- Moves one jaw of a gripper. Each gripper has two, so 40 a year.
- Datum: the driving pinion's axis, at the floor of the pocket in which the rack runs.
- Pinion: module 1, 18 teeth, 20° pressure angle, 7 mm wide, from 0.5 to 7.5 mm above the floor.
- Pocket: 40 mm long, centred on the pinion, 8 mm from floor to lid, with 1.5 mm corner radii. Its side wall, which the tooth tips face, lies 7.5 mm from the axis.
- The jaw's leg has its inner face 22.7 mm from the axis. Two M3 countersunk screws pass through it, 5 mm to either side of the middle and 4 mm above the floor, and reach 6 mm past that face.
- A rail guides the jaw; the rack should not rub on floor or lid.
- Travel 6 mm either way, ended by the pocket itself.
- Force along the teeth: 39 N.

The pocket ends the travel, which fixes the length: 40 - 2 x 6 = 28 mm. The rack's ends then serve as the jaw's stops. Their 1.6 mm corner radii clear the pocket's 1.5 mm ones, so flat meets flat.

I mill the blank from C45, mill the tooth spaces one at a time with a module 1 form cutter, No. 8, at a pitch of 3.142 mm, and blacken it. The steel suits a tooth that works all day and keeps its shape at the stops.

Tooth tips lie 8 mm from the pinion's axis, one module inside the 9 mm pitch line, and the back lies on the jaw's leg at 22.7 mm. Eight tooth spaces cover 11 mm to either side of the middle, enough for the 6 mm travel and the teeth in mesh.

The height is 7.4 mm, which leaves 0.3 mm to floor and lid. Two M3 threads, 7 mm deep, take the screws from the jaw.

CAD program (build123d, mm):

```python
"""Rack. It hangs on its jaw, and touches only the pinion and the ends of its pocket.
The pinion's axis is the z axis, and the pocket's floor lies at z = 274."""

import math
from build123d import *

GRIP_FACE = 282
MODULE = 1
PINION_TEETH = 18
RACK_LENGTH = 28
RACK_BACK = 22.7
RACK_THICK = 8
Y = Vector(0, 1, 0)
CUT, SIDES = Mode.SUBTRACT, (-1, 1)
PITCH = {2: 0.4, 2.5: 0.45, 3: 0.5, 4: 0.7, 5: 0.8, 6: 1, 8: 1.25, 12: 1.75}


def polar(r, angle, about=(0, 0)):
    return (about[0] + r * math.cos(math.radians(angle)), about[1] + r * math.sin(math.radians(angle)))


def pair(at, dx=0, dy=0):
    return [(at[0] + s * dx, at[1] + s * dy) for s in SIDES]


def span(size, middle=0):
    return (middle - size / 2, middle + size / 2)


def on_y(y, points):
    return [(x, y, z) for x, z in points]


def hull(*circles):
    """The outline that a belt would take round circles (x, y, r), listed anticlockwise; r = 0 is a corner."""
    lines = []
    for (x0, y0, r0), (x1, y1, r1) in zip(circles, circles[1:] + circles[:1]):
        normal = math.degrees(math.atan2(y1 - y0, x1 - x0) - math.acos((r0 - r1) / math.hypot(x1 - x0, y1 - y0)))
        lines.append((polar(r0, normal, (x0, y0)), polar(r1, normal, (x1, y1)), normal))
    with BuildSketch() as s:
        with BuildLine():
            for (x, y, r), before, after in zip(circles, lines[-1:] + lines[:-1], lines):
                if r:
                    ThreePointArc(before[1], polar(r, before[2] + (after[2] - before[2]) % 360 / 2, (x, y)), after[0])
                Line(after[0], after[1])
        make_face()
    return s.sketch


def oblong(x, y, r=0):
    return hull((x[0] + r, y[0] + r, r), (x[1] - r, y[0] + r, r), (x[1] - r, y[1] - r, r), (x[0] + r, y[1] - r, r))


def outline(points, r=0):
    with BuildSketch() as s:
        Polygon(*points, align=None)
        if r:
            fillet(s.vertices(), r)
    return s.sketch


def slab(sketch, levels, plane=Plane.XY, mode=Mode.ADD):
    """A sketch extruded between two levels along the plane's normal."""
    return extrude(plane.offset(min(levels)) * sketch, abs(levels[1] - levels[0]), dir=plane.z_dir, mode=mode)


def block(x, y, z, r=0, mode=Mode.ADD):
    return slab(oblong(sorted(x), sorted(y), r), z, mode=mode)


def rods(d, points, way, length, mode=Mode.ADD):
    add([Solid.make_cylinder(d / 2, length, Plane(p, z_dir=way)) for p in points], mode=mode)


def drill(d, points, way, depth):
    rods(d, points, way, depth, CUT)


def tap(m, points, way, depth):
    """Blind tapped holes; the core runs on for three pitches."""
    drill(m, points, way, depth)
    drill(round(m - PITCH[m], 1), points, way, depth + 3 * PITCH[m])


RACK_FLOOR = GRIP_FACE - RACK_THICK
PITCH_RADIUS = MODULE * PINION_TEETH / 2
RACK_TIP = PITCH_RADIUS - MODULE
RACK_LEVELS = (RACK_FLOOR + 0.3, GRIP_FACE - 0.3)
RACK_SCREWS = pair((0, RACK_FLOOR + RACK_THICK / 2), 5)

slope, pitch = math.tan(math.radians(20)), math.pi * MODULE
with BuildPart() as p:
    block(span(RACK_LENGTH), (RACK_TIP, RACK_BACK), RACK_LEVELS, 1.6)
    for x in [(k + 0.5) * pitch for k in range(-4, 4)]:
        gap = [(x + s * (pitch / 4 - depth * slope), PITCH_RADIUS + depth) for s, depth in ((-1, -2), (1, -2), (1, 1.25), (-1, 1.25))]
        slab(outline(gap), RACK_LEVELS, mode=CUT)
    tap(3, on_y(RACK_BACK, RACK_SCREWS), -Y, 7)

result = p.part
```
